One retaining washer should do three jobs on our welding station, seven in each machine and 140 a year. Two keep 20 mm hinge pins in a fork; the pin's end stands 1 mm proud of the fork and turns with it. One holds a gear with a 25 mm bore on its shaft, whose end lies 0.5 mm inside the gear's face. Four close the ends of 19 mm guide bars that are flush with the plates they pass through. Every shaft end has a central M8 thread, and the screw brings its own 13 mm lock washer. None of these joints carries a working thrust; the washer only stops things wandering. The tightest neighbours are the heads of two M10 cap screws under the lower hinge pin, which limit the diameter to 53 mm; a hexagon beside the guide bars would allow 60 mm.

Three shaft sizes, one washer: it has to cover the largest bore, 25 mm, with a margin, and stay below 53 mm. A disc of 44 mm overlaps that bore by 9.5 mm all round and the 20 mm pin by 12 mm.

It is laser cut from 4.76 mm S235 plate, with a 9 mm hole for the M8 screw, and needs no machining. The faces stay flat with no step. On the hinge pins the washer then seats on the proud pin end, so tightening the screw doesn't pinch the fork. On the gear it bridges the 0.5 mm recess and bears on the gear's face.

With one part for all three places, the store keeps a single item and nobody can fit the wrong one.

The part in FreeCAD (millimetres):

```python
"""Pin washer."""

import FreeCAD as App
import Part
from FreeCAD import Vector

T5 = 4.76
CLEAR = {3: 3.4, 4: 4.5, 5: 5.5, 6: 6.6, 8: 9, 10: 11, 12: 13.5, 14: 15.5, 16: 17.5, 20: 22}
WASHER_D = 44


def drill(shape, places, d, depth):
    for place in places:
        shape = shape.cut(Part.makeCylinder(d / 2, depth, place, Vector(0, 0, -1)))
    return shape


def make_end_washer():
    washer = Part.makeCylinder(WASHER_D / 2, T5)
    return drill(washer, [Vector(0, 0, T5)], CLEAR[8], T5)


result = make_end_washer()
Part.show(result)
```
